- The face side of a robot waitress's head. The figure is 1.6 m tall, and its head should be about a sixth of that, round and friendly.
- Datum: the head's centre, −y forward, z up.
- The rear half meets it at y = 0 and must come off for repairs; this half stays on the neck. Three lugs made to suit are bonded inside this half, reach over the seam and take the rear half's screws.
- Neck: the torso's neck is 90 mm across and ends at z = −145. A socket made to suit is bonded inside this half's neck and carries the head.
- A smoked visor, formed to suit, is bonded in from behind.
- A board with lit eyes, 146 by 48 mm, stands 53 mm ahead of the centre at z = 16 and must be seen through the visor.
- Loads: the head's own weight, and wiping.
- Quantity: 150 a year.

A sixth of 1.6 m is 267 mm, so I draw a ball of 270. Cut at y = 0 it parts on its widest circle, and a half ball lifts straight off a forming tool. ABS sheet, formed, routed and painted, suits 150 a year, where an injection mould would not. A half ball has twice the area of the circle it is drawn from, so the sheet must be 5 mm thick to leave the drawn wall of 2.5 mm on average.

The neck and the two ear bosses, 75 mm across and reaching 152 mm from the middle, are split by the same plane, so they add no undercut. The neck is 90 mm across to carry on the torso's line, and it ends at z = −144, 1 mm above it.

The face opening is an egg shape, 240 mm wide, from z = 90 down to −119. It shows the whole eye board with room around it. At the sides it still leaves about 56 mm of shell between the opening and the seam, so there is a rim to bond the visor behind. It is cut straight from the front, in one routing pass. At the sides this cut meets the ball at only 27°, which alone would leave a sharp outer edge where the face is wiped. So I round the outer edge to 0.5 mm all the way round, before painting. At the sides the round takes about 2 mm of the cut's depth of 5.7 mm, so the opening keeps its width.

The model, in build123d:

```python
"""Head front."""

from build123d import *

WALL = 2.5
NECK_Z = 1320
RIM_GAP = 0.15
HEAD_R, HEAD_Z, NECK_R = 135, 1465, 45
EAR_R, EAR_X, EAR_CROWN, EAR_EDGE = 37.5, 152, 150, 6
FACE_HALF, FACE_MID, FACE_TOP, FACE_CHIN = 120, 6, 90, -119  # the opening for the visor, about the head's centre
FACE_EDGE = 0.5  # rounds the opening's outer edge, where the face is wiped


def facing(side, y=0.0, x=0.0, z=0.0):
    """The plane at y that looks backward (1) or forward (-1), with its second axis upright."""
    return Plane((x, y, z), x_dir=(-side, 0, 0), z_dir=(0, side, 0))


def keep_side(side):
    """Trims a shell short of the parting, by half the gap between the two rims."""
    split(bisect_by=facing(side, side * RIM_GAP / 2))


def face_opening():
    with BuildSketch(facing(-1, z=FACE_MID)) as outline:
        with BuildLine():
            EllipticalCenterArc((0, 0), FACE_HALF, FACE_TOP - FACE_MID, start_angle=0, arc_size=180)
            EllipticalCenterArc((0, 0), FACE_HALF, FACE_MID - FACE_CHIN, start_angle=180, arc_size=180)
        make_face()
    return outline.sketch


def head_form(depth):
    """The solid under the head, about its centre: a ball with two ear bosses and the top of the neck."""
    crown_at = EAR_X - EAR_CROWN
    with BuildPart() as form:
        with BuildSketch() as ears:
            with Locations((crown_at, 0)):
                Circle(EAR_CROWN - depth)
            Rectangle(EAR_X + 1, EAR_R - depth, align=(Align.MIN, Align.MIN), mode=Mode.INTERSECT)
            fillet(ears.vertices().group_by(Axis.Y)[-1].sort_by(Axis.X)[-1], EAR_EDGE - depth)
            mirror(about=Plane.YZ)
        revolve(axis=Axis.X)
        Sphere(HEAD_R - depth, rotation=(90, 45, 0))
        Cylinder(NECK_R - depth, HEAD_Z - NECK_Z - 1 + (30 if depth else 0), align=(Align.CENTER, Align.CENTER, Align.MAX))
    return form.part


with BuildPart() as shell:
    add(head_form(0))
    add(head_form(WALL), mode=Mode.SUBTRACT)
    keep_side(-1)
    extrude(face_opening(), 200, mode=Mode.SUBTRACT)
    # Of the cut's edges, only the outer ones lie on the ball
    fillet([e for cut in shell.faces().filter_by(GeomType.EXTRUSION) for e in cut.edges() if (e @ 0.5).length > HEAD_R - 0.1], FACE_EDGE)

result = shell.part
```
